Design the mount and surround for a depth camera in the nose of a warehouse robot. The datum is the centre of the camera's front face. The camera is 90 x 25 x 25 mm with round ends, weighs 72 g, and has two M3 threads 6 mm deep in its back, 45 mm apart, with a USB-C plug between them.

The 2 mm steel nose has a window 136 mm wide at 19 mm up, narrowing to 118 mm at 19 mm down, with 10 mm lower corners. Its skin lies about level with the camera's face. A 2 mm lid closes the nose, with its top 18 mm up and its front edge 10 mm back. Two 3.5 mm tapping screws come down through it, 20 mm back and 55 mm either side. There are 36 mm free behind the face, and more in the middle, behind the plug. Expect knocks from passing trolleys. The view must stay clear. 200 a year.

One piece has to fill a tapered window, hold a camera and flare away from the lens. At 200 a year that doesn't pay for a mould, so it is printed in PA12 powder, which is tough enough for knocks.

The outline follows the window with 0.4 mm of gap. The front face stands 2 mm ahead of the camera, so that a trolley meets plastic before glass. The mouth widens to 114 x 32 mm at the front to keep its edge out of the view.

The camera slides into a pocket with 0.4 mm of play and rests on a 4 mm back wall. M3 x 8 screws through that wall reach 4 mm into the camera's 6 mm threads. An 18 x 12 mm slot lets the USB plug through.

The top is stepped: the rear part lies under the lid, and the front part comes up flush with it and closes the gap. Two 2.8 mm holes take the tapping screws, with 8 mm of material between them and the pocket.

The model, in FreeCAD:

```python
"""Bezel. X runs forward and Z up from the robot's middle at floor level; the centre of the camera's face is at (668, 0, 75)."""

import FreeCAD as App
import Part
from FreeCAD import Vector
from math import sin, tan

BAND_TOP = 93
SKIN = 2
CAMERA_X, CAMERA_Z, BEZEL_HALF, BEZEL_LOW = 668, 75, 68, 56
BEZEL_SCREWS = [(648, -55), (648, 55)]
UP = Vector(0, 0, 1)
FORE = Vector(1, 0, 0)
SIDES = (1, -1)


def outline(corners, x):
    """A wire square to X through corners (y, z) or (y, z, radius)."""
    spots, ends = [Vector(x, c[0], c[1]) for c in corners], []
    for k, (corner, here) in enumerate(zip(corners, spots)):
        if len(corner) < 3 or not corner[2]:
            ends.append((here, None, here))
            continue
        back = (spots[k - 1] - here).normalize()
        on = (spots[(k + 1) % len(spots)] - here).normalize()
        half = back.getAngle(on) / 2
        reach, gap = corner[2] / tan(half), corner[2] / sin(half) - corner[2]
        ends.append((here + back * reach, here + (back + on).normalize() * gap, here + on * reach))
    edges = []
    for (start, middle, end), following in zip(ends, ends[1:] + ends[:1]):
        if middle is not None:
            edges.append(Part.Arc(start, middle, end).toShape())
        if (following[0] - end).Length > 1e-6:
            edges.append(Part.LineSegment(end, following[0]).toShape())
    return Part.Wire(edges)


def inset(corners, by):
    """The same corners moved to the left of their path, with radii to suit."""
    spots, moved = [Vector(c[0], c[1], 0) for c in corners], []
    for k, (corner, here) in enumerate(zip(corners, spots)):
        come = (here - spots[k - 1]).normalize()
        go = (spots[(k + 1) % len(spots)] - here).normalize()
        shift = Vector(-come.y - go.y, come.x + go.x, 0) * (by / (1 + come.dot(go)))
        radius = max(corner[2] - by * (1 if come.cross(go).z > 0 else -1), 0.5) if len(corner) > 2 and corner[2] else 0
        moved.append((here.x + shift.x, here.y + shift.y, radius))
    return moved


def rect(u, v, radius=0):
    return [(u[0], v[0], radius), (u[1], v[0], radius), (u[1], v[1], radius), (u[0], v[1], radius)]


def around(middle, half):
    return (middle - half, middle + half)


def slab(corners, reach):
    """Extrudes an outline along X."""
    low, high = reach
    return Part.Face(outline(corners, low)).extrude(FORE * (high - low))


def block(x, y, z):
    return Part.makeBox(x[1] - x[0], y[1] - y[0], z[1] - z[0], Vector(x[0], y[0], z[0]))


def bezel_outline(gap):
    return inset([(-BEZEL_HALF, BAND_TOP + 1), (9 - BEZEL_HALF, BEZEL_LOW, 10), (BEZEL_HALF - 9, BEZEL_LOW, 10), (BEZEL_HALF, BAND_TOP + 1)], gap)


back = CAMERA_X - 29
bezel = slab(bezel_outline(0.4), (back, CAMERA_X + 2))
bezel = bezel.cut(block((back, 658.4), (-80, 80), (BAND_TOP - SKIN, 100)))
bezel = bezel.cut(block((back, 680), (-80, 80), (BAND_TOP, 100)))
flare = [outline(rect(around(0, w), around(CAMERA_Z, h), r), x) for x, w, h, r in ((CAMERA_X - 4, 47, 13.5, 12), (CAMERA_X + 2, 57, 16, 9))]
bezel = bezel.cut(Part.makeLoft(flare, True, False))
bezel = bezel.cut(slab(rect((-45.4, 45.4), around(CAMERA_Z, 12.9), 12.9), (CAMERA_X - 25, 680)))
bezel = bezel.cut(slab(rect((-9, 9), around(CAMERA_Z, 6), 3), (back, 680)))
for s in SIDES:
    bezel = bezel.cut(Part.makeCylinder(3.4 / 2, 680 - back, Vector(back, s * 22.5, CAMERA_Z), FORE))
for x, y in BEZEL_SCREWS:
    bezel = bezel.cut(Part.makeCylinder(2.8 / 2, 13, Vector(x, y, BAND_TOP - 13), UP))

result = bezel.removeSplitter()
Part.show(result)
```
